At each end of a servo motor's stator, this part keeps the coils 2.5 mm from the iron and guides the wire; the motor needs two, so 16,000 a year. The stack has twelve 3.6 mm teeth, slot floors 21.3 mm from the axis, a 28 mm bore, 1.3 mm holes at radius 22.3 (0°, 180°, 270°) and a 2.1 mm notch at 90° for a pin. One end must pass a 47 mm housing bore. Coils build 2.5 mm high on the ends, and a needle needs a 1.6 mm lane between them. At the rear, 24 terminal pins of 0.8 mm stand at radius 22.35, 5° either side of each tooth, and a circuit board lies 9 mm from the stack, with 2 mm wide notches at 15°, 195° and 285°, cut in to 22.1 mm from the axis. The winding may reach 150 °C.

One shape serves both ends, so a single mould makes all 16,000. I mould it in PPS with 40% glass, which stays stiff and insulating at 150 °C.

A plate 2.5 mm thick follows the stack's teeth and gives the distance to the iron. Each tooth has a rounded crown 0.6 mm high, so the wire isn't bent over a sharp edge. Tips at the bore and a wall outside, 5.6 and 6 mm high, hold the coils between them. The wall also takes the terminal pins, in holes 3 mm deep and 0.01 mm under size.

Three stands carry the board at 9 mm, and tabs on them enter its notches and clock it. Three pegs fit the stack one way only. The outside is 46.8 mm, to pass the housing. The mould's gate lies in a notch 0.45 mm deep, so its stub doesn't catch there.

The part in CadQuery (millimetres):

```python
"""End insulator."""

import math
import cadquery as cq

BREAK = 0.3
IN_DRAFT = 3
STATOR_BORE = 48
STATOR_SHRINK = 0.08  # the housing is shrunk on at 180 C; half of this is left when the motor is hot
STATOR_D, GAP_D, SLOTS = STATOR_BORE + STATOR_SHRINK, 28, 12
TOOTH_W, SLOT_FRONT, SLOT_FLOOR, SLOT_R = 3.6, 15, 21.3, 0.5  # the floor is square to each tooth
LANE = 1.6  # slot mouth and gap between two coils, for a winding needle 1.2 thick; the wire fills 67% of the room beside it
CLOCK_ANGLE, CLOCK_W, CLOCK_DEEP = 90, 2.1, 1  # notch for the stator pin
PEG_AT = 22.3
PEG_ANGLES = (0, 180, 270)
PEG_D = 1.2
PEG_L = 2
END_PLATE, END_CROWN, END_OD, END_ID, END_H, MOULD_DRAFT = 2.5, 0.6, 46.8, 28.2, 6, 0.6  # insulators: 2.5 from wire to iron, and a round crown on each tooth
GATE_NOTCH_W, GATE_NOTCH_DEEP = 2.6, 0.45  # the gate's stub lies in this notch, and passes the housing's shoulder
TIP_AT, TIP, TIP_H = 14.85, (1.2, 3.2), 5.6  # keep the coils off the bore
STAND_AT, STAND, STAND_H = 22.75, (1.1, 3.2), 9  # three stands carry the board
NOTCH_ANGLES = (15, 195, 285)
KEYTAB = (0.9, 1.7)
KEYTAB_H = 2.6
PAD_AT = 22.35
PAD_ANGLE = 5
TERMINAL_PIN_D = 0.8
TERMINAL_IN = 3
TERMINAL_PRESS = 0.01


def slope(degrees):
    return math.tan(math.radians(degrees))


def polar(radius, degrees):
    return radius * math.cos(math.radians(degrees)), radius * math.sin(math.radians(degrees))


TOOTH_ANGLES = [k * 360 / SLOTS for k in range(SLOTS)]
HALF_PITCH = 180 / SLOTS


def turned(body, degrees):
    return body.rotate((0, 0, 0), (0, 0, 1), degrees)


def rounded(length, width, radius):
    return cq.Sketch().rect(length, width).vertices().fillet(radius)


def slot_half_width(x):
    """Of the slot that lies on the x axis, between parallel-sided teeth."""
    return x * slope(HALF_PITCH) - TOOTH_W / 2 / math.cos(math.radians(HALF_PITCH))


def slot_corners():
    """One slot on the x axis, without its mouth: front, back and the middle of its floor."""
    c, s = polar(1, HALF_PITCH)
    back = (SLOT_FLOOR * c + TOOTH_W / 2 * s, TOOTH_W / 2 * c - SLOT_FLOOR * s)
    half = [(SLOT_FRONT, -slot_half_width(SLOT_FRONT)), back]
    return [*half, (SLOT_FLOOR / c, 0), *[(x, -y) for x, y in half[::-1]]]


def stator_plate(outer, inner, height):
    """Yoke and teeth; a tooth lies on the x axis."""
    slot = cq.Workplane("XY").polyline(slot_corners()).close().extrude(height).edges("|Z").fillet(SLOT_R)
    mouth_start, mouth_end = GAP_D / 2 - 1, SLOT_FRONT + SLOT_R
    mouth = (
        cq.Workplane("XY")
        .center((mouth_start + mouth_end) / 2, 0)
        .rect(mouth_end - mouth_start, LANE)
        .extrude(height)
    )
    slot = slot.union(mouth)
    plate = cq.Workplane("XY").circle(outer / 2).circle(inner / 2).extrude(height)
    for angle in TOOTH_ANGLES:
        plate = plate.cut(turned(slot, angle + HALF_PITCH))
    return plate


PEGS = [polar(PEG_AT, a) for a in PEG_ANGLES]
COIL_PADS = [(polar(PAD_AT, a + PAD_ANGLE), polar(PAD_AT, a - PAD_ANGLE)) for a in TOOTH_ANGLES]  # start and end of each coil
TERMINALS = [p for pair in COIL_PADS for p in pair]


def tooth_end():
    """On the x axis: the round crown that the wire is bent over, and the tip that keeps it off the bore."""
    crown = (
        cq.Workplane("YZ", origin=(TIP_AT, 0, END_PLATE))
        .placeSketch(rounded(TOOTH_W, 2 * END_CROWN, END_CROWN - 0.05))
        .extrude(SLOT_FLOOR + BREAK - TIP_AT)
    )
    tip = (
        cq.Workplane("XY", origin=(TIP_AT, 0, END_PLATE))
        .placeSketch(rounded(*TIP, BREAK))
        .extrude(TIP_H - END_PLATE, taper=MOULD_DRAFT)
    )
    return crown.union(tip)


def wall_inside():
    """The room inside the outer wall, with a flat behind each tooth; it widens upwards."""
    corner_at = SLOT_FLOOR / math.cos(math.radians(HALF_PITCH))
    corners = [polar(corner_at, a + HALF_PITCH) for a in TOOTH_ANGLES]
    face = cq.Face.makeFromWires(cq.Wire.makePolygon(corners, close=True))
    bottom = face.fillet2D(SLOT_R, face.Vertices()).outerWire()
    top = bottom.offset2D((END_H - END_PLATE) * slope(MOULD_DRAFT), "intersection")[0]
    return cq.Workplane(
        obj=cq.Solid.makeLoft(
            [bottom.moved(cq.Location((0, 0, END_PLATE))), top.moved(cq.Location((0, 0, END_H)))]
        )
    )


def make_end_insulator():
    insulator = (
        cq.Workplane("XY", origin=(0, 0, END_PLATE))
        .circle(END_OD / 2)
        .extrude(END_H - END_PLATE, taper=MOULD_DRAFT)  # outer wall
        .cut(wall_inside())
        .union(stator_plate(END_OD, END_ID, END_PLATE))
    )

    end = tooth_end()
    for angle in TOOTH_ANGLES:
        insulator = insulator.union(turned(end, angle))

    for size, start, height in ((STAND, END_H, STAND_H - END_H), (KEYTAB, STAND_H, KEYTAB_H)):
        post = (
            cq.Workplane("XY", origin=(STAND_AT, 0, start))
            .placeSketch(rounded(*size, BREAK))
            .extrude(height, taper=MOULD_DRAFT)
        )
        for angle in NOTCH_ANGLES:
            insulator = insulator.union(turned(post, angle))

    pegs = cq.Workplane("XY").pushPoints(PEGS).circle(PEG_D / 2).extrude(-PEG_L, taper=IN_DRAFT)
    insulator = insulator.union(pegs)

    clock_notch = (
        cq.Workplane("XY", origin=(STATOR_D / 2, 0, 0))
        .placeSketch(rounded(2 * CLOCK_DEEP, CLOCK_W + BREAK, BREAK))
        .extrude(END_H, taper=-MOULD_DRAFT)
    )
    gate_notch = (
        cq.Workplane("XY", origin=(0, -END_OD / 2, 0))
        .placeSketch(rounded(GATE_NOTCH_W, 2 * GATE_NOTCH_DEEP, BREAK))
        .extrude(END_H, taper=-MOULD_DRAFT)
    )
    insulator = insulator.cut(turned(clock_notch, CLOCK_ANGLE)).cut(gate_notch)

    terminal_holes = (
        cq.Workplane("XY", origin=(0, 0, END_H))
        .pushPoints(TERMINALS)
        .circle((TERMINAL_PIN_D - TERMINAL_PRESS) / 2)
        .extrude(-TERMINAL_IN)
    )
    return insulator.cut(terminal_holes)


result = make_end_insulator()
```
